A hand coffee grinder needs a cover that keeps the beans in while its crank turns just above. Taking the hopper's shoulder, 57 mm across, as datum, the cover pushes down over a neck 55.6 mm across and 8 mm high, with three pips 0.3 mm proud at 4 mm up; in the centre a fixed bearing flange, 13 mm across, stands from 12.1 to 13.6 mm up and can sway 0.24 mm sideways under the user's push, and the crank sweeps past at 15.1 mm. The cover comes off by hand at every filling once the crank has been lifted away, is washed and carried in a bag where scratches should not show, and is made 40,000 times a year.

The room under the crank settles the height: at 13 mm the lid leaves 2.1 mm below the sweeping arm. It is drawn from 0.4 mm stainless 304, with a bore of 55.9 mm. That clears the neck by 0.15 mm a side, so the pips spring the skirt by 0.15 mm and hold it without a separate catch.

The centre hole is 13.6 mm across. This leaves 0.3 mm round the bearing flange, just more than its sway, and too little for a bean to escape. A lip raised 1.5 mm round the hole brings its edge up beside the flange, which still stands slightly proud, so the turning parts don't rub on the lid.

The top is gently dished toward the lip. Hammering hides scratches: three rows of 32 dimples are rolled into the side, and a shallower honeycomb is coined into the top.

The part in FreeCAD (millimetres):

```python
"""Lid."""

import FreeCAD as App
import Part
from FreeCAD import Vector
from math import sqrt

sheet = 0.4
ridge, dimple = 0.15, 0.25  # the hammering raises ridges over the sheet and sinks dimples under them
top_ridge, top_dimple = 0.1, 0.15  # the lid's top is coined more lightly
wall = sheet + ridge
lid_hollow = 24
top_hollow = 26
lid_dimples_round, lid_rows, top_pitch = 32, (3, 7.8, 12.6), 5.5
lid_r, lid_h, lid_corner = 28.5, 13, 2
dish_r, lip_foot_r, lip_r, lip_h, lip_blend, lid_hole = 200, 7.5, 7.2, 1.5, 0.6, 13.6  # the top is dished toward a lip round the hole
dish_centre = lid_h + sqrt(dish_r**2 - (lid_r - lid_corner) ** 2)


def hammered(section, rows, count, hollow):
    """A shell of this half section, with a ring of dimples at each row (radius, height); every other ring is staggered."""
    step, across = 360 / count, 1 / (1 / hollow - 1 / rows[0][0])  # as deep across as along, so dimples meet in hexagons
    torus = Part.makeTorus(across - hollow, hollow, Vector(across - dimple, 0, 0))
    punch = torus.common(Part.makeBox(1, 7, 7, Vector(-0.5, -3.5, -3.5)))
    shell = section.revolve(Vector(0, 0, 0), Vector(0, 0, 1), 360)
    for odd_row in (0, 1):
        for first in (0, 1):  # every other dimple of every other ring, so that those cut together don't touch
            punches = [
                punch.translated(Vector(r, 0, z)).rotated(
                    Vector(0, 0, 0), Vector(0, 0, 1), (k + odd_row / 2 - 0.25) * step
                )
                for r, z in rows[odd_row::2]
                for k in range(first, count, 2)
            ]
            shell = shell.cut(punches)
    return shell


def dish_radius(inset):
    return dish_r + max(inset - ridge + top_ridge, 0)


def on_dish(r, inset=0):
    return Vector(r, 0, dish_centre - sqrt(dish_radius(inset) ** 2 - r**2))


def arc(centre, start, end):
    """The shorter arc from start to end."""
    a, b = start - centre, end - centre
    middle = centre + (a + b).normalize() * a.Length
    return Part.Arc(start, middle, end).toShape()


def lid_form(inset):
    """Half section of the lid's room outside the hole, so far inside the ridges; edge and lip have none."""
    r, plain = lid_r - inset, max(inset, ridge)
    mitre = 0.8 * (plain - ridge)
    foot = on_dish(lip_foot_r - mitre - 0.6 * (plain - inset), inset)
    crest = on_dish(lip_r - mitre, plain) + Vector(0, 0, lip_h)
    centre, dish = Vector(0, 0, dish_centre), dish_radius(inset)

    # blend between lip and dish
    blend = lip_blend + inset - ridge
    up = (crest - foot).normalize()
    out = Vector(up.z, 0, -up.x)
    start = foot + out * blend - centre
    rise = start.dot(up)
    along = -rise - sqrt(rise**2 - start.dot(start) + (dish - blend) ** 2)
    blend_centre = centre + start + up * along
    blend_top = blend_centre - out * blend
    blend_end = centre + (blend_centre - centre) * (dish / (dish - blend))

    # rounded corner between dish and side
    corner = lid_corner - plain + 2 * (plain - inset)
    corner_centre = Vector(r - corner, 0, dish_centre - sqrt((dish + corner) ** 2 - (r - corner) ** 2))
    corner_start = centre + (corner_centre - centre) * (dish / (dish + corner))
    corner_end = corner_centre + Vector(corner, 0, 0)

    hole_top, hole_foot = Vector(lid_hole / 2, 0, crest.z), Vector(lid_hole / 2, 0, 0)
    rim = Vector(r, 0, 0)
    edges = [
        Part.LineSegment(hole_top, crest).toShape(),
        Part.LineSegment(crest, blend_top).toShape(),
        arc(blend_centre, blend_top, blend_end),
        arc(centre, blend_end, corner_start),
        arc(corner_centre, corner_start, corner_end),
        Part.LineSegment(corner_end, rim).toShape(),
        Part.LineSegment(rim, hole_foot).toShape(),
        Part.LineSegment(hole_foot, hole_top).toShape(),
    ]
    return Part.Face(Part.Wire(edges))


def coined(shell):
    """The shell with a honeycomb of dimples in its dished top."""
    ball = Part.makeSphere(top_hollow, Vector(0, 0, top_hollow - top_dimple), Vector(0, 1, 0))
    punch = ball.common(Part.makeCylinder(top_pitch / sqrt(3), 1, Vector(0, 0, -0.5)))
    for third in range(3):  # the dimples of one third don't touch each other
        grid = [
            Vector(i + j / 2, j * sqrt(3) / 2, 0) * top_pitch
            for i in range(-6, 7)
            for j in range(-6, 7)
            if (i - j) % 3 == third
        ]
        spots = [
            p + Vector(0, 0, on_dish(p.Length).z)
            for p in grid
            if lip_foot_r + top_pitch / 2 < p.Length < lid_r
        ]
        punches = []
        for p in spots:
            tilt = App.Rotation(Vector(0, 0, 1), Vector(0, 0, dish_centre) - p)
            punches.append(punch.transformed(App.Placement(p, tilt).toMatrix()))
        shell = shell.cut(punches)
    return shell


section = lid_form(0).cut(lid_form(wall)).Faces[0]
result = coined(hammered(section, [(lid_r, z) for z in lid_rows], lid_dimples_round, lid_hollow))
Part.show(result)
```
